Design the last gear of a servo together with the shaft that turns the horn. Zero is the underside of the lower bearing.

- Lower bearing: 10 mm outside, 0 to 2.5 mm, on a fixed post; its outer ring turns with you. Upper bearing: 6 mm bore, 8.15 to 10.65 mm.
- Driving pinion, 11.2 mm away: 15 teeth, module 0.4, 20°, shift +0.25, thinned by 0.02 mm, 1.55 to 5.1 mm. Backlash 0.04 mm. Above it on that axis turns a 14.8 mm wheel.
- Case: 17.6 mm inside; top at 11.75 mm, with a 6.6 mm hole.
- Horn: standard 25-tooth, 5.9 mm spline, M3 screw.
- A nylon sensor key, 5.23 x 3.3 x 3 mm, sits on your axis above the lower bearing, pressed into a 5.2 x 3.2 mm slot.
- Plastic stops at ±97°, from 5.1 mm radius outwards and 5.1 mm height upwards.

Loads: 1.1 N m, and 55 N sideways at the horn. Owners lift it out by hand. 100,000 a year.

Wheel, shaft, spline and stop lug carry the same 1.1 N m, so they are one piece. The spline's pitch is only 0.75 mm and the lug stands on the wheel's face. Metal injection moulding forms all of it at once, in stainless 420 that is then hardened.

The wheel has 56 − 15 = 41 teeth and is 4.7 mm wide. It is hollow below: a 10.01 mm recess slips over the lower bearing, with the key's slot above it. The upper journal is 5.99 mm. Both seats are ground as slip fits, so the gear lifts out by hand. The 6.9 mm hub passes the neighbouring wheel with 0.3 mm to spare.

The lug is 2 mm wide and reaches 7.45 mm. It meets the stops on 2.35 x 2.65 mm, which gives 28 MPa on the plastic.

The shaft is weakest where the M3 thread runs inside the spline. There torsion is 16 x 1100 x 5.4 / (π x (5.4⁴ − 3⁴)) = 39 MPa, which is low for this steel.

The part in CadQuery (millimetres):

```python
"""Output gear. Wheel, bearing seats and splined shaft in one; z is the height in the servo, 27.75 at the underside of the lower bearing."""

import math
import cadquery as cq

EDGE = 0.2
LIGHT_PRESS = 0.01
PRESSURE_ANGLE = 20.0


class Gear:
    """Involute teeth, thinned for backlash."""

    def __init__(self, module, teeth, shift, backlash=0.02):
        self.module = module
        self.teeth = teeth
        self.shift = shift
        self.backlash = backlash  # its share of the mesh's

    @property
    def tip_d(self):
        return self.module * (self.teeth + 2 + 2 * self.shift)

    @property
    def root_d(self):
        return self.module * (self.teeth - 2.5 + 2 * self.shift)


OUTPUT_WHEEL = Gear(0.4, 41, -0.25)
SPLINE_TEETH, SPLINE_D, SPLINE_ROOT_D, SPLINE_LAND, SPLINE_CHAMFER = 25, 5.94, 5.4, 0.14, 0.6
Z_SPLINE, Z_TIP = 38.7, 43.8
HORN_THREAD, HORN_THREAD_L, HORN_DRILL, HORN_DRILL_L, HORN_SINK = 3.0, 5.5, 2.5, 7.3, 0.25
Z_OUTPUT_WHEEL, OUTPUT_WHEEL_T, HUB_D = 27.75, 4.7, 6.9
LUG_W, LUG_REACH, Z_LUG = 2.0, 7.45, 35.5  # at stall the stop lug bears on its block with 28 MPa
KEY_L, KEY_W, KEY_H = 5.2, 3.2, 3.0
BEARING_BORE, BEARING_D, BEARING_W, BEARING_SLIP = 6.0, 10.0, 2.5, 0.01
Z_UPPER_BEARING, Z_LOWER_BEARING = 35.9, Z_OUTPUT_WHEEL
OUTPUT_FLOAT = 0.2  # under the upper bearing, so that the case screws never load the balls
RELIEF_H = 0.15
RELIEF_LAND = 0.5
UPPER_JOURNAL_D = BEARING_BORE - BEARING_SLIP
LOWER_SEAT_D = BEARING_D + BEARING_SLIP
Z_KEY = Z_LOWER_BEARING + BEARING_W + 2 * RELIEF_H


def level(z):
    return cq.Workplane("XY", origin=(0, 0, z))


def tooth_form(gear, z):
    """The section of a gear at height z, with a tooth on +x."""
    angle = math.radians(PRESSURE_ANGLE)
    pitch_r, root_r, tip_r = gear.module * gear.teeth / 2, gear.root_d / 2, gear.tip_d / 2
    base_r = pitch_r * math.cos(angle)
    thickness = gear.module * (math.pi / 2 + 2 * gear.shift * math.tan(angle)) - gear.backlash

    def half_width(r):
        roll = math.acos(min(base_r / r, 1))
        return thickness / (2 * pitch_r) + math.tan(angle) - angle - math.tan(roll) + roll

    def point(r, a):
        return r * math.cos(a), r * math.sin(a)

    radii, step = (root_r, (root_r + tip_r) / 2, tip_r), 2 * math.pi / gear.teeth
    form = level(z).moveTo(*point(root_r, -half_width(root_r)))
    for k in range(gear.teeth):
        rise = [point(r, k * step - half_width(r)) for r in radii]
        fall = [point(r, k * step + half_width(r)) for r in reversed(radii)]
        form = (
            form.threePointArc(rise[1], rise[2])
            .threePointArc(point(tip_r, k * step), fall[0])
            .threePointArc(fall[1], fall[2])
            .threePointArc(point(root_r, (k + 0.5) * step), point(root_r, (k + 1) * step - half_width(root_r)))
        )
    return form.close()


def half_section(*points):
    """The half section of a round piece, from (diameter, z) points."""
    return cq.Workplane("XZ").polyline([(d / 2, z) for d, z in points]).close()


def spline():
    """Straight-sided serrations with a chamfered tip."""
    pitch = 360 / SPLINE_TEETH
    tip, root = (math.degrees(SPLINE_LAND / d) for d in (SPLINE_D, SPLINE_ROOT_D))
    tooth = [(SPLINE_ROOT_D, root - pitch / 2), (SPLINE_D, -tip), (SPLINE_D, tip), (SPLINE_ROOT_D, pitch / 2 - root)]
    points = [
        (d / 2 * math.cos(math.radians(k * pitch + angle)), d / 2 * math.sin(math.radians(k * pitch + angle)))
        for k in range(SPLINE_TEETH)
        for d, angle in tooth
    ]
    blank = half_section(
        (0, Z_SPLINE), (SPLINE_D + EDGE, Z_SPLINE), (SPLINE_D + EDGE, Z_TIP - SPLINE_CHAMFER - EDGE / 2),
        (SPLINE_D - 2 * SPLINE_CHAMFER, Z_TIP), (0, Z_TIP),
    ).revolve(360, (0, 0, 0), (0, 1, 0))
    return level(Z_SPLINE).polyline(points).close().extrude(Z_TIP - Z_SPLINE).intersect(blank)


def output_hollow(seat_d):
    """The recess of the lower bearing and the key's slot above it."""
    z_seat_top, relief_d = Z_LOWER_BEARING + BEARING_W, BEARING_D - 2 * RELIEF_LAND
    mouth_d = LOWER_SEAT_D + 4 * EDGE
    recess = half_section(
        (0, Z_LOWER_BEARING), (mouth_d, Z_LOWER_BEARING), (seat_d, Z_LOWER_BEARING + (mouth_d - seat_d) / 2),
        (seat_d, z_seat_top), (relief_d, z_seat_top), (relief_d, z_seat_top + RELIEF_H), (0, z_seat_top + RELIEF_H),
    ).revolve(360, (0, 0, 0), (0, 1, 0))
    slot = level(Z_LOWER_BEARING).slot2D(KEY_L, KEY_W).extrude(Z_KEY + KEY_H - Z_LOWER_BEARING)
    return recess.union(slot)


def output_body(journal_d):
    """Wheel, hub, stop lug, journal and spline, before any hole."""
    z_wheel_top, z_shoulder, z_journal_top = Z_OUTPUT_WHEEL + OUTPUT_WHEEL_T, Z_UPPER_BEARING - OUTPUT_FLOAT, Z_UPPER_BEARING + BEARING_W
    wheel = tooth_form(OUTPUT_WHEEL, Z_OUTPUT_WHEEL).extrude(OUTPUT_WHEEL_T)
    hub = half_section(
        (0, z_wheel_top), (HUB_D, z_wheel_top), (HUB_D, z_shoulder), (journal_d, z_shoulder),
        (journal_d, z_journal_top), (SPLINE_D + LIGHT_PRESS, Z_SPLINE), (0, Z_SPLINE),
    ).revolve(360, (0, 0, 0), (0, 1, 0))
    lug = level(z_wheel_top).box(LUG_REACH, LUG_W, Z_LUG - z_wheel_top, centered=(False, True, False))
    return wheel.union(hub).union(lug).union(spline())


gear = output_body(UPPER_JOURNAL_D).cut(output_hollow(LOWER_SEAT_D))
# tapped hole for the horn screw
gear = (
    gear.faces(">Z").workplane(origin=(0, 0, Z_TIP))
    .cskHole(HORN_THREAD, HORN_THREAD + 2 * HORN_SINK, 90, HORN_THREAD_L)
    .faces(">Z").workplane(origin=(0, 0, Z_TIP))
    .hole(HORN_DRILL, HORN_DRILL_L)
)

result = gear
```
